Under a palletizing robot's wrist, this part joins one central post to three suction rails and a vacuum ejector, and every gram of it comes off the payload; 300 are made a year. From the post's axis, the post is 72 mm across, with a 24 mm spigot 8 mm long and four M10 threads on a 50 mm circle, at 45° to the rails; the rails, 50 mm wide, lie against the underside at 0 and ±130 mm, each on M6 screws from below at ±110 mm along it and ±16 mm across it. The ejector, 40 × 180 mm, stands on top, centred 150 mm out along the rails on two M5 screws 120 mm apart, a hose clip needs an M6 thread 147 mm out to one side, and an outer rail can pull down with 1.66 kN.

All the neighbours sit on two parallel faces, so a flat plate does the job. It is laser-cut from 12.7 mm 6061-T6 sheet, then drilled and tapped, and weighs about 3.7 kg.

The outline, 344 × 316 mm, just takes in the ejector and the outer rails' width. The rails may run past its ends.

An outer rail pulls 94 mm beyond the post's edge. Even if only a strip as wide as the post carried it, that gives 1,660 × 94 / (72 × 12.7² / 6) = 81 MPa, well within what 6061-T6 bears. The thickness also gives the M6 screws full threads without nuts.

The middle rail lies over the four M10 screws of the post. They are countersunk from below and lie 0.3 mm under the face, so that rail still seats flat. A reamed 24 mm hole centres the plate on the spigot.

The part in CadQuery (millimetres):

```python
"""Gripper plate."""

import cadquery as cq

CLEAR = {3: 3.4, 4: 4.5, 5: 5.5, 6: 6.6, 8: 9, 10: 11, 12: 13.5, 16: 17.5, 20: 22}
COUNTERSINK = {10: (22.4, 6, 0.3)}  # ISO 10642: head, key, and how far it lies below the face


def corners(x, y):
    return [(x, y), (-x, y), (-x, -y), (x, -y)]


CLIP_SCREW = 6
POST_PCD = 50
POST_SPIGOT = (24, 8)
GRIP_PLATE, GRIP_T, GRIP_CLIP_AT = (344, 316), 12.7, (0, -147)
RAIL_Y = (130, 0, -130)
RAIL_SPOTS = corners(110, 16)
EJECTOR_X = 150
EJECTOR_SPOTS = [(0, 60), (0, -60)]


def countersink(m):
    head, _, deep = COUNTERSINK[m]
    return head + 2 * deep


plate = (
    cq.Workplane("XY")
    .rect(*GRIP_PLATE)
    .extrude(GRIP_T)
    .edges("|Z")
    .fillet(15)
    .faces("<Z")
    .workplane(origin=(0, 0, 0))
    .polarArray(POST_PCD / 2, 45, 360, 4)
    .cskHole(CLEAR[10], countersink(10), 90)
    .faces(">Z")
    .workplane(origin=(0, 0, GRIP_T))
    .pushPoints([(x, y + at) for at in RAIL_Y for x, y in RAIL_SPOTS])
    .hole(6)
    .faces(">Z")
    .workplane(origin=(EJECTOR_X, 0, GRIP_T))
    .pushPoints(EJECTOR_SPOTS)
    .hole(CLEAR[5])
    .faces(">Z")
    .workplane(origin=(0, 0, GRIP_T))
    .hole(POST_SPIGOT[0])
    .faces(">Z")
    .workplane(origin=(0, 0, GRIP_T))
    .pushPoints([GRIP_CLIP_AT])
    .hole(CLIP_SCREW)
)

result = plate
```
